A hollow robot joint ends in a brake, with an encoder on its rear face. Close that end against dust and fingers. The datum is the brake's rear face and the joint's axis; angles count from x.

- Brake: 168 across. M3 threads on radius 78 at 90°, 180° and 330°, for M3 × 8 screws.
- Two hexagon posts, 5.5 across flats and 12 high, on radius 78 at 150° and 210°. A cable sheet lies on them wherever x is below −14.
- The rotor, 84 across, reaches 7 behind the face and spins at 2,620 rpm.
- The encoder's read head reaches 10.1 behind the face, over x = ±4, y = −39 to −49.
- The encoder's plug, 6 × 2.8, must pass out at (19, −50).
- The motor's lead, 6 thick, leaves the brake on radius 68 at 70°; its socket is already on.
- A cable tube, 49.9 across, turns slowly on the axis. Its tail ends at 11 and needs guiding.
- 200 V leads run inside. 400 a year.

With bosses, sleeves and odd openings, this is a moulding. I use glass-filled, flame-retardant PBT, which stays stiff when the motor is warm.

The cap is 10 mm high with a 2 mm floor. That leaves 1 mm behind the rotor and 2 mm under the cable sheet. Only the read head needs more, so a bulge 3 mm high covers it and leaves 0.9 mm. The bulge spans x = ±9 at its foot and stays clear of the sheet.

The screws clamp 4 mm of plastic, with their heads sunk in 6.4 mm counterbores. The posts pass through 6.8 mm holes with sleeves round them, which keep dust out.

The lead can't be threaded through a hole with its socket on, so the cap has a slot for it, open to the rim. Its sides lean by 3°, where the mould's halves shut against each other. The encoder's plug is 6.6 mm over its corners and passes a 7 mm hole. Both openings are wider than the leads that stay in them, so the cap alone doesn't keep dust out: the slot is open for nearly 13 mm from the lead to the rim, and the hole is 7 mm round a 1.8 mm lead. So I press a closed-cell foam strip 10 mm thick into the slot behind the motor's lead. The slot widens from 8 mm at the brake to 9 mm at the cap's back, so the strip is squeezed all the way; it runs on through the brake's own slot, 32 mm in all, which holds it. Beside the lead the slot leaves up to 1.5 mm, which one turn of 2 mm foam tape round the lead fills. A slit rubber insert for a 7 mm hole closes round the encoder's lead once its plug is through. Strip, tape and insert are bought and go on with the cap; the moulding needs no change for them. The central mouth is 51 mm across and steadies the tube's tail with about 0.55 mm of play all round.

The part in FreeCAD (millimetres):

```python
"""Large rear cap. The brake's rear face lies at z = -67, and the cap reaches from there toward -z, to -77 and at the bulge to -80."""

import math
import FreeCAD as App
import Part
from FreeCAD import Vector

CLEARANCE = {3: 3.4}
DRAFT = math.tan(math.radians(2))
CAP_BOLTS, CAP_HEIGHT, CAP_WALL, CAP_BULGE, CAP_SEAT = (90, 180, 330), 10, 2, 3, 4
CAP_RIM, CAP_POCKET, ENCODER_OUTLET = 1.5, (12, 13), (19, 7)  # the outlet's x, and a diameter that passes the board's plug of 6 x 2.8
CAP_INSET, CAP_SINK_D, CAP_ROUND = 6, 6.4, 1  # of screws and posts from the brake's rim; a counterbore for an M3 screw's head, at its seat; the radius of inside corners
CAP_BOSS, CAP_SLEEVE = 4.8, 5.2  # radii round a screw and a post
SHUT_OFF = 3  # degrees: the lean of the cap's slot, where the mould's halves meet
POSTS = (150, 210)
POST_HOLE = 6.8
ENCODER_PLUG = (8, -11.5)
DUCT_PLAY = 0.5

# axes 1 and 2, on a size 45 strain wave gear
body_r, wall = 84, 9
bore_r, shaft_r = 26, 32.5
lead_slot, lead_turn = 8, 70
stack, winding = 20, 7
brake, lead_r = 22, 68

stack_top = -wall - 1 - winding
frame_end = stack_top - stack - winding - 1
core = frame_end - brake  # the back of the brake
rear = core - CAP_HEIGHT
disc_r = shaft_r + 9.5
duct_r = bore_r - 1
outlet_at = (ENCODER_OUTLET[0], -disc_r - ENCODER_PLUG[0])


def polar(radius, angle):
    return radius * math.cos(math.radians(angle)), radius * math.sin(math.radians(angle))


def arc(centre, radius, start, end, z):
    """Start, middle and end of an arc, from its angles."""
    return [Vector(*centre, z) + Vector(*polar(radius, angle), 0) for angle in (start, (start + end) / 2, end)]


def outline(arcs):
    """A closed wire of arcs, with straight lines where their ends lie apart."""
    edges = []
    for this, following in zip(arcs, arcs[1:] + arcs[:1]):
        edges.append(Part.Arc(*this).toShape())
        if this[2].distanceToPoint(following[0]) > 1e-6:
            edges.append(Part.LineSegment(this[2], following[0]).toShape())
    return Part.Wire(edges)


def tapered(section, z, height, taper):
    """A body from z downward, whose section(z, inset) shrinks by the taper in degrees."""
    inset = height * math.tan(math.radians(taper))
    return Part.makeLoft([section(z, 0), section(z - height, inset)], True, True)


def level_edges(shape, z):
    return [e for e in shape.Edges if abs(e.CenterOfMass.z - z) < 0.01]


def cap_screws():
    return [polar(body_r - CAP_INSET, turn) for turn in CAP_BOLTS]


def posts():
    return [polar(body_r - CAP_INSET, turn) for turn in POSTS]


def lead_sketch(z, inset):
    """The slot in brake and cap, open to the rim, into which the motor's lead is laid with its socket on."""
    run = body_r - lead_r + 2
    half = lead_slot / 2 - inset
    return outline([
        arc(polar(lead_r, lead_turn), half, lead_turn + 90, lead_turn + 270, z),
        arc(polar(lead_r + run, lead_turn), half, lead_turn - 90, lead_turn + 90, z),
    ])


def cap_slot():
    return tapered(lead_sketch, core, CAP_HEIGHT + 1, -SHUT_OFF)


def room_sketch(z, inset):
    rim, corner = body_r - 0.3 - CAP_RIM, 1.5 * CAP_ROUND
    bosses = []
    for turn, boss in sorted([(t, CAP_BOSS) for t in CAP_BOLTS] + [(t, CAP_SLEEVE) for t in POSTS]):
        swing = math.degrees(math.asin((boss + corner) / (rim - corner)))  # from the boss to the centre of its corner
        bosses.append((turn, boss, swing))
    arcs = []
    for k, (turn, boss, swing) in enumerate(bosses):
        if k + 1 < len(bosses):
            end = bosses[k + 1][0] - bosses[k + 1][2]
        else:
            end = bosses[0][0] - bosses[0][2] + 360
        arcs += [
            arc(polar(rim - corner, turn - swing), corner - inset, turn - swing, turn + 90, z),
            arc(polar(body_r - CAP_INSET, turn), boss + inset, turn + 270, turn + 90, z),
            arc(polar(rim - corner, turn + swing), corner - inset, turn - 90, turn + swing, z),
            arc((0, 0), rim - inset, turn + swing, end, z),
        ]
    return outline(arcs)


def cap_room():
    """The hollow of a rear cap, which leaves a boss round each screw and a sleeve round each post."""
    height = CAP_HEIGHT - CAP_WALL
    room = tapered(room_sketch, core, height, 1)
    return room.makeFillet(CAP_ROUND, level_edges(room, core - height))


def rounded_block(width, depth, radius, z):
    """A tapered block behind the encoder's plug, from z downward."""
    def section(level, inset):
        x, y = width / 2 - radius, depth / 2 - radius
        middle = -disc_r - 2
        corners = [(x, middle + y), (-x, middle + y), (-x, middle - y), (x, middle - y)]
        return outline([arc(c, radius - inset, 90 * k, 90 * k + 90, level) for k, c in enumerate(corners)])
    return tapered(section, z, CAP_BULGE, 2)


r, inside, mouth, lean = body_r - 0.3, rear + CAP_WALL, duct_r + DUCT_PLAY, DRAFT * CAP_HEIGHT / 2

cap = Part.makeCone(r - lean, r, CAP_HEIGHT, Vector(0, 0, rear))
cap = cap.makeFillet(CAP_ROUND + CAP_RIM, level_edges(cap, rear))
cap = cap.cut(cap_room())
cap = cap.cut(Part.makeCone(mouth, mouth + 0.05, CAP_WALL - 0.8, Vector(0, 0, rear)))
cap = cap.cut(Part.makeCone(mouth + 0.05, mouth + 0.8, 0.8, Vector(0, 0, inside - 0.8)))

bulge = rounded_block(CAP_POCKET[0] + 2 * CAP_WALL, CAP_POCKET[1] + 2 * CAP_WALL, 1.5 * CAP_ROUND + CAP_WALL, rear)
cap = cap.fuse(bulge).removeSplitter()
top = level_edges(cap, rear - CAP_BULGE)
root = [e for e in level_edges(cap, rear) if e.CenterOfMass.y < -duct_r]
cap = cap.makeFillet(CAP_ROUND, top + root)

pocket = rounded_block(*CAP_POCKET, 1.5 * CAP_ROUND, inside)
pocket = pocket.makeFillet(CAP_ROUND, level_edges(pocket, inside - CAP_BULGE))
cap = cap.cut(pocket)

for x, y in cap_screws():
    seat = core - CAP_SEAT
    cap = cap.cut(Part.makeCone(CAP_SINK_D / 2 + lean, CAP_SINK_D / 2, CAP_HEIGHT, Vector(x, y, seat - CAP_HEIGHT)))
    cap = cap.cut(Part.makeCylinder(CLEARANCE[3] / 2, CAP_SEAT + 1, Vector(x, y, seat)))
for x, y in posts():
    cap = cap.cut(Part.makeCone(POST_HOLE / 2 + lean, POST_HOLE / 2, CAP_HEIGHT, Vector(x, y, rear)))
cap = cap.cut(cap_slot())  # foam shuts it behind and round the motor's lead
# a slit rubber insert shuts it round the encoder's lead
cap = cap.cut(Part.makeCylinder(ENCODER_OUTLET[1] / 2, CAP_WALL, Vector(*outlet_at, rear)))

result = cap.removeSplitter()
Part.show(result)
```
